A 200 W servo motor needs its shaft, 50,000 a year, to pass 1.91 N m to a hub of 11 mm bore with a 4 × 4 × 18 key centred at -18, under 196 N radially at that point and 68 N axially; lengths run rearwards from the mounting face, and the shaft begins at -30 with an M4 thread. Behind come a 14 mm seal with its lips between -3 and 2, a bearing 15 × 9 at 4.5 that is pushed on from the front and must be locked both ways, a rotor core of 12 mm bore from 36 to 68 with a 1.8 mm ring at each end and a locating tongue 3.5 wide and 0.8 high, all pressed on from the rear, and a bearing 8 × 7 at 84.5. An encoder hub must run true and without play on the tail, which ends at 99.8, drawn up by an M3 screw; top speed is 5,000 rpm.

Everything behind the front bearing goes on from the rear, so the diameters fall that way from an 18 mm collar: 14, 12.03, 10 and 8 mm. Towards the front they fall to 15, 14 and 11 mm. The collar and a circlip groove lock the front bearing, and the 14 mm neck stops the first ring at 34.2 mm.

C45 is turned from both ends, hardened under the seal and front bearing, and ground between centres so that all seats run true together. A plain tapped hole would give those centres only the edge of its thread to run on, so the mouth of each thread has a 60° cone, 6 mm wide at the M4 and 4.5 mm at the M3, which leaves over 6 mm of each thread. A cone from 12 to 14 mm leads the seal's lips on.

The radial load gives 67 N at the rear bearing. Where the core's keyway begins, 52 mm from it, that makes 22 MPa, the highest bending stress and a low one for this steel.

The tail is a 1:10 taper, 6 mm at its end, because a cylindrical seat that slides on would need play.

The part in CadQuery (millimetres):

```python
"""Shaft."""

from math import radians, tan
import cadquery as cq

FLANGE_T = 6.5
SEAL_SHAFT_D = 14
LEAD_IN = 0.4
HOUSING_L = 85
FRONT_BEARING = (15, 32, 9, 20.4)  # 6002
REAR_BEARING = (8, 22, 7, 12.5)  # 608
FRONT_BEARING_Z = 4.5
BEARING_FIT = 0.006  # k5 seats
CIRCLIP_GROOVE_D, CIRCLIP_T = 14.3, 1  # DIN 471
LAMINATION_T, LAMINATIONS = 0.5, 64
STACK_Z = 36
CORE_BORE = 12
TONGUE_W = 3.5
TONGUE_H = 0.8
TONGUE_PLAY = 0.05
BALANCE_T = 1.8
PRESS_FIT = 0.03
SHAFT_END_D, SHAFT_END_L, SEAL_LAND_Z, SEAL_LAND_END = 11, 30, -5, 1.5
SEAL_LEAD_D, SEAL_LEAD_L = 12, 2.2  # the DIN 3760 lead-in
KEY_W, KEY_L, KEY_DEPTH, KEY_Z = 4, 18, 2.5, -18
KEYWAY_W, KEYWAY_L = KEY_W - 0.03, KEY_L + 0.2  # P9
COLLAR_D, COLLAR_L, NECK_D = 18, 2, 14
REAR_SHAFT_D, TAIL_D, TAIL_Z, TAIL_END, TAIL_TAPER = 10, 6, 93.5, 99.8, 10  # a ground 1:10 taper centres the encoder's hub
END_THREAD_L, TAIL_THREAD_L = 8, 8
END_CENTRE_D, TAIL_CENTRE_D = 6, 4.5  # the shaft is ground between centres
TAP_DRILL = {2: 1.6, 2.5: 2.05, 3: 2.5, 4: 3.3}
PITCH = {2: 0.4, 2.5: 0.45, 3: 0.5, 4: 0.7}
HUB_END = FRONT_BEARING_Z + FRONT_BEARING[2]
STACK_L = LAMINATIONS * LAMINATION_T
STACK_END = STACK_Z + STACK_L
HOUSING_END = FLANGE_T + HOUSING_L
REAR_BEARING_Z = HOUSING_END - REAR_BEARING[2]


def revolved(corners):
    """A round piece about the z axis, from corners (radius, z)."""
    return cq.Workplane("XZ").polyline(corners).close().revolve(360, (0, 0, 0), (0, 1, 0))


def tapped(d, thread_depth, point=140):
    """A blind hole from z = 0 downward, with its drill point and its thread at the major diameter."""
    r, depth = TAP_DRILL[d] / 2, thread_depth + 3 * PITCH[d]
    return revolved([(0, 0), (d / 2, 0), (d / 2, -thread_depth), (r, -thread_depth),
                     (r, -depth), (0, -depth - r / tan(radians(point / 2)))])


def centre_cone(d):
    """A 60° cone from z = 0 downward, d wide at its mouth, in which a centre runs."""
    return revolved([(0, 0), (d / 2, 0), (0, -d / 2 / tan(radians(30)))])


CIRCLIP_Z = FRONT_BEARING_Z - CIRCLIP_T
CORE_SEAT_END = STACK_END + BALANCE_T + 1
CORE_KEYWAY_W, CORE_KEYWAY_FLOOR = TONGUE_W + TONGUE_PLAY, CORE_BORE / 2 - TONGUE_H - 0.15
CORE_KEYWAY_ENDS = (STACK_Z, CORE_SEAT_END)


def taper_point(z):
    """A point (radius, z) on the taper of the shaft's tail."""
    return (TAIL_D + (TAIL_END - z) / TAIL_TAPER) / 2, z


def shaft_profile():
    """The shaft's outline (radius, z), with a lead-in on every step that something is pushed over; the bearings' shoulders keep their full faces."""
    end_r, seal_r = SHAFT_END_D / 2, SEAL_SHAFT_D / 2
    front_r = (FRONT_BEARING[0] + BEARING_FIT) / 2
    core_r = (CORE_BORE + PRESS_FIT) / 2
    rear_r = (REAR_BEARING[0] + BEARING_FIT) / 2
    return [
        (end_r - LEAD_IN, -SHAFT_END_L),
        (end_r, -SHAFT_END_L + LEAD_IN),
        (end_r, SEAL_LAND_Z),
        (SEAL_LEAD_D / 2, SEAL_LAND_Z),
        (seal_r, SEAL_LAND_Z + SEAL_LEAD_L),
        (seal_r, SEAL_LAND_END),
        (front_r, SEAL_LAND_END + front_r - seal_r),
        (front_r, HUB_END),
        (COLLAR_D / 2, HUB_END),
        (COLLAR_D / 2, HUB_END + COLLAR_L),
        (NECK_D / 2, HUB_END + COLLAR_L),
        (NECK_D / 2, STACK_Z - BALANCE_T),
        (core_r, STACK_Z - BALANCE_T),
        (core_r, CORE_SEAT_END - LEAD_IN),
        (core_r - LEAD_IN, CORE_SEAT_END),
        (REAR_SHAFT_D / 2, CORE_SEAT_END),
        (REAR_SHAFT_D / 2, REAR_BEARING_Z),
        (rear_r, REAR_BEARING_Z),
        (rear_r, TAIL_Z - rear_r + taper_point(TAIL_Z)[0]),
        taper_point(TAIL_Z),
        taper_point(TAIL_END - LEAD_IN),
        (TAIL_D / 2 - LEAD_IN, TAIL_END),
    ]


def make_shaft():
    shaft = revolved([(0, -SHAFT_END_L), *shaft_profile(), (0, TAIL_END)])
    circlip_groove = (
        cq.Workplane("XY", origin=(0, 0, CIRCLIP_Z - 0.1))
        .circle(COLLAR_D / 2)
        .circle(CIRCLIP_GROOVE_D / 2)
        .extrude(CIRCLIP_T + 0.1)
    )
    keyway = (
        cq.Workplane("ZX", origin=(0, SHAFT_END_D / 2 - KEY_DEPTH, KEY_Z))
        .slot2D(KEYWAY_L, KEYWAY_W)
        .extrude(KEY_W)
    )
    core_keyway = (
        cq.Workplane("ZX", origin=(0, CORE_KEYWAY_FLOOR, sum(CORE_KEYWAY_ENDS) / 2))
        .slot2D(CORE_KEYWAY_ENDS[1] - CORE_KEYWAY_ENDS[0] + CORE_KEYWAY_W, CORE_KEYWAY_W)
        .extrude(KEY_W)
    )
    shaft = shaft.cut(circlip_groove).cut(keyway).cut(core_keyway)
    for tool in (tapped(4, END_THREAD_L), centre_cone(END_CENTRE_D)):
        shaft = shaft.cut(tool.rotate((0, 0, 0), (1, 0, 0), 180).translate((0, 0, -SHAFT_END_L)))
    for tool in (tapped(3, TAIL_THREAD_L), centre_cone(TAIL_CENTRE_D)):
        shaft = shaft.cut(tool.translate((0, 0, TAIL_END)))
    return shaft


result = make_shaft()
```
